Between a stiff backing plate and a 76 mm abrasive disc, a sanding pad needs a layer that follows slight curves under 10 to 40 N. The plate's underside is the datum: the plate is 68 mm across, with a central hub tapering from 29 to 27 mm over 3.5 mm, and has five 7 mm dust holes on a 46 mm circle that must continue to the disc. The disc and its 0.8 mm facing need 1.3 mm of the 9 mm available below the datum. All this orbits 2.4 mm inside a fixed shroud, 77.5 mm wide at the datum and 80 mm wide at its rim 2 mm lower. Yearly need: 1,000.

The layer must give under 40 N / 4,340 mm², only 0.009 N/mm², so it is soft urethane foam. It is foamed in a mould straight onto the backing, which bonds the two without a separate glue step.

- It is 7.7 mm thick, and 4.2 mm remains under the hub. With facing and disc the stack is 9.0 mm.
- The lower face is 76 mm across, to support the disc to its edge.
- The side narrows to 70 mm at the plate. While orbiting, that edge sweeps 74.8 mm, clear of the shroud's 77.5. A straight 76 mm side would sweep 80.8 mm and hit the shroud.
- The five dust holes are 7.3 mm at the face and narrow by 1° toward the plate, so the mould's pins draw out.

The part in CadQuery (millimetres):

```python
"""Pad cushion. Foamed onto the backing; z = 0 is the backing's top."""

import cadquery as cq

PAD_D, PAD_TOP_D, PAD_TOP_Z, DISC_T, FACE_T = 76, 70, 11, 0.5, 0.8
DUST_HOLES, DUST_HOLE_D, DUST_HOLE_R = 5, 7, 23
BACKING_T = 2
BACKING_HUB_D = 27
BACKING_HUB_H = 3.5
DRAFT = 1


def half_section(points):
    """The half section of a round piece, from its (radius, height) corners."""
    return cq.Workplane("XZ").polyline(points).close()


BACKING_HUB = [(BACKING_HUB_D / 2 + 1, -BACKING_T), (BACKING_HUB_D / 2, -BACKING_T - BACKING_HUB_H), (0, -BACKING_T - BACKING_HUB_H)]
CUSHION_H = PAD_TOP_Z - BACKING_T - FACE_T - DISC_T

face = -BACKING_T - CUSHION_H
cushion = half_section(
    [(0, face), (PAD_D / 2, face), (PAD_D / 2 - 0.2, face + 3), (PAD_TOP_D / 2, -BACKING_T), *BACKING_HUB]
).revolve(360, (0, 0, 0), (0, 1, 0))
dust_holes = (
    cq.Workplane("XY")
    .workplane(offset=face)
    .polarArray(DUST_HOLE_R, 0, 360, DUST_HOLES)
    .circle(DUST_HOLE_D / 2 + 0.15)
    .extrude(CUSHION_H, taper=DRAFT)
)

result = cushion.cut(dust_holes)
```
